- Job: keep roll film flat against the gate of a camera while letting it slide during winding. About 3 N in all is wanted.
- Datum: centre of the gate, in the film plane. The film runs up and down.
- The gate opening is 56 mm across the film and 42 high. Two rails, 2.6 wide and 54 long, stand 29.7 either side of the centre.
- The hinged back carries this part. Its inner face is 1.8 mm behind the film plane, and it has two 1.3 mm holes, 20 either side and 36.5 below the centre.
- Frame numbers on the backing paper are read through a 10 mm window in the back, 19 to one side at mid-height.
- Inside a closed, dark, dry chamber.
- Quantity: 20,000 a year.

Only 1.8 mm of depth is free, too little for separate coil springs, so plate and springs are one piece. It is blanked from 0.3 mm hard spring steel, bent and blackened.

The plate is 62 × 48 mm: it reaches the outer edges of both rails and laps the gate by 3 mm above and below. Four lugs, 3.2 mm wide, leave it 8 mm from the middle and reach the back 26 mm further on. As a cantilever each gives 3 × 200,000 × 0.0072/26³ = 0.25 N/mm. They are bent 3/(4 × 0.25) = 3 mm further than they sit, so that all four press with about 3 N. The program draws this free shape; a plate formed 1.8 mm deep, as it sits in the closed camera, would press with nothing. Under load the feet turn by 1.5 × 3/26 = 0.17 rad, or 10°. The lugs therefore lean back 10° and run straight through their feet: they are 4.8 mm behind the plate's front face where they reach the back and 5.7 mm at their ends, and the feet lie flat once the back is shut. Bends have a 2 mm inner radius.

Only the lower pair has rivet holes; the upper feet can slide as the plate flattens.

The 10 mm number hole is cut through the strip joining two lugs as well. Left whole, the strip would cover 3.2 mm of the hole, leaving openings 4.4 and 2.4 mm wide, and hide part of each number however far the film is wound. The cut leaves 2 mm of plate between the hole and the slots round the two lugs, enough for their 0.75 N each.

CAD program (CadQuery, mm):

```python
"""Pressure plate, drawn free, as it is formed; the closed camera presses its lugs 3 mm forward."""

import math

import cadquery as cq

PLAY = 0.1
DEPTH = 31
SKIN = 0.6
FILM_X = 13.1
WINDOW_Y, WINDOW_D = -19, 10  # over the paper's row of 16 numbers
PLATE_T, PLATE_LUG, PLATE_RIVETS = 0.3, 8, [(-20, -36.5), (20, -36.5)]
RIVET_D = 1.2
LUG_L, LUG_FOOT, LUG_BEND = 26, 5, 3  # length to the foot, the foot, and the extra bend that gives 3 N


def strip(thickness, radius, *points):
    """The section of a bent sheet, along its middle line."""
    # lean of each straight run from the vertical
    leans = [math.atan2(x1 - x0, z1 - z0) for (x0, z0), (x1, z1) in zip(points, points[1:])]

    def side(offset):
        """The two ends of each bend's arc, on one side of the sheet."""
        arcs = []
        for (x, z), a, b in zip(points[1:-1], leans, leans[1:]):
            run = (radius + thickness / 2) * math.tan(abs(b - a) / 2)
            arcs.append((
                (x - run * math.sin(a) + offset * math.cos(a), z - run * math.cos(a) - offset * math.sin(a)),
                (x + run * math.sin(b) + offset * math.cos(b), z + run * math.cos(b) - offset * math.sin(b)),
            ))
        return arcs

    (x0, z0), (x1, z1) = points[0], points[-1]
    half = thickness / 2
    # the ends are square to the sheet
    (u0, w0), (u1, w1) = [(half * math.cos(a), half * math.sin(a)) for a in (leans[0], leans[-1])]
    section = cq.Workplane("XZ").moveTo(x0 + u0, z0 - w0)
    for start, end in side(half):
        section = section.lineTo(*start).tangentArcPoint(end, relative=False)
    section = section.lineTo(x1 + u1, z1 - w1).lineTo(x1 - u1, z1 + w1)
    for start, end in reversed(side(-half)):
        section = section.lineTo(*end).tangentArcPoint(start, relative=False)
    return section.lineTo(x0 - u0, z0 + w0).close()


face, foot = PLATE_T / 2, DEPTH / 2 - SKIN - FILM_X - PLATE_T / 2  # foot: where it sits in the closed camera
lean = math.asin((foot - face + LUG_BEND) / LUG_L)  # the feet turn by as much under load, so they lie flat
end_x = face + (LUG_L + LUG_FOOT) * math.sin(lean)
end_z = PLATE_LUG + (LUG_L + LUG_FOOT) * math.cos(lean)

slots = (
    cq.Workplane("YZ")
    .rarray(2 * PLATE_RIVETS[1][0], 2 * PLATE_LUG + 18, 2, 2)
    .rect(4.6, 20)
    .extrude(PLATE_T)
    .edges("|X")
    .fillet(0.3)
)
window = cq.Workplane("YZ").center(WINDOW_Y, 0).circle(WINDOW_D / 2).extrude(PLATE_T)
plate = (
    cq.Workplane("YZ")
    .rect(62, 48)
    .extrude(PLATE_T)
    .edges("|X")
    .fillet(2)
    .cut(slots)
)

spring = strip(
    PLATE_T, 2, (end_x, -end_z), (face, -PLATE_LUG), (face, PLATE_LUG), (end_x, end_z)
).extrude(1.6, both=True)
for y, _ in PLATE_RIVETS:
    plate = plate.union(spring.translate((0, y, 0)))

rivet_holes = (
    cq.Workplane("YZ")
    .pushPoints(PLATE_RIVETS)
    .circle((RIVET_D + PLAY) / 2)
    .extrude(DEPTH, both=True)
    .rotate((face, 0, -PLATE_LUG), (face, 1, -PLATE_LUG), -math.degrees(lean))  # they lean with the lugs
)
plate = plate.cut(window).cut(rivet_holes)  # the window goes through the strip too

result = plate
```
